A table-top camera turns over a fixed round foot on one small central bearing. When a hand leans on it, the body rocks, and this part gives it a place to land. Heights are from the foot's flat rim, radii from the turning axis.

- Foot rim: painted zinc, radius 37.75 to 39.75 mm
- Turning deck: flat ABS, 1.8 mm above the rim; it must run free in normal use
- Landing load: 38 N at one spot, while turning at up to 30°/s
- Stop lugs sweep out to radius 35.6 mm; inside the wall there is free depth to 1.5 mm below the rim
- At the back the rim has a notch 12 mm wide. A circuit board reaches to radius 38.2 mm in it, its top 2.4 mm below the rim. Close the notch above the board.
- The part must not turn with the deck
- Hair and dust; 30,000 a year

The deck should touch only when someone leans on it, and then slide. I mould the ring in acetal, which slides well on ABS and needs no finishing.

The flange covers the full rim out to 39.75 mm and is 1.4 mm thick. That leaves 0.4 mm under the deck, so the body lands after about 0.6° of rock. Both upper edges are rounded by 0.3 mm so that they do not scrape.

A spigot 1.2 mm deep centres the ring in the foot with 0.1 mm clearance a side. The inside radius of 36.3 mm keeps 0.7 mm from the stop lugs.

At the back a key hangs 2.3 mm down into the notch. It ends 0.1 mm above the level of the board's top and stands 0.5 mm outside the board's edge. That keeps hair from going straight in, but leaves a slit of up to 0.5 mm along the edge, which hair and dust can still pass, so the notch is not closed as asked. The key must reach in over the board: its inner radius goes from 38.7 to 37.7 mm, which is 0.5 mm inside the board's edge, and its depth from 2.3 to 2.2 mm, so that a board 0.1 mm too thick still clears it. Only 0.2 mm then stays open above the board. The key also keeps the ring from turning, so one feature can do both jobs. The deck above keeps the ring in place.

The part in FreeCAD (millimetres):

```python
"""Thrust ring."""

import FreeCAD as App
import Part
from FreeCAD import Vector

WALL = 2
FOOT_R = 39.75
FOOT_TOP = 9.7
INLET_Z = 6.3
INLET_T = 1
INLET_TIP = 38.2
THRUST_IN, THRUST_T, THRUST_SPIGOT = 36.3, 1.4, 1.2  # the deck lands on it when it is rocked or leant on


def circles_at(shape, z):
    """The round edges of a shape that lie at height z."""
    return [e for e in shape.Edges if isinstance(e.Curve, Part.Circle)
            and abs(e.BoundBox.ZMin - z) < 0.01 and abs(e.BoundBox.ZMax - z) < 0.01]


def sector(inner, outer, middle, span, z0, z1):
    """A piece of a ring about z."""
    base, axis = Vector(0, 0, z0), Vector(0, 0, 1)
    piece = Part.makeCylinder(outer, z1 - z0, base, axis, span)
    piece = piece.cut(Part.makeCylinder(inner, z1 - z0 + 2, base - axis, axis))
    return piece.rotated(Vector(0, 0, 0), axis, middle - span / 2)


fit = FOOT_R - WALL - 0.1
spigot = Part.makeCylinder(fit, THRUST_SPIGOT, Vector(0, 0, -THRUST_SPIGOT))
spigot = spigot.makeChamfer(0.3, circles_at(spigot, -THRUST_SPIGOT))
bore = Part.makeCylinder(THRUST_IN, THRUST_SPIGOT + THRUST_T + 2, Vector(0, 0, -THRUST_SPIGOT - 1))
ring = Part.makeCylinder(FOOT_R, THRUST_T).fuse(spigot).cut(bore).removeSplitter()
ring = ring.makeFillet(0.3, circles_at(ring, THRUST_T))

ring = ring.multiFuse([
    sector(INLET_TIP + 0.5, FOOT_R - 0.1, 90, 16.8, INLET_Z + INLET_T - FOOT_TOP + 0.1, 0),  # key, in the notch above the level of the circuit board
    sector(fit - 0.3, INLET_TIP + 0.6, 90, 16.8, 0.3 - THRUST_SPIGOT, 0),
])

result = ring.removeSplitter()
Part.show(result)
```
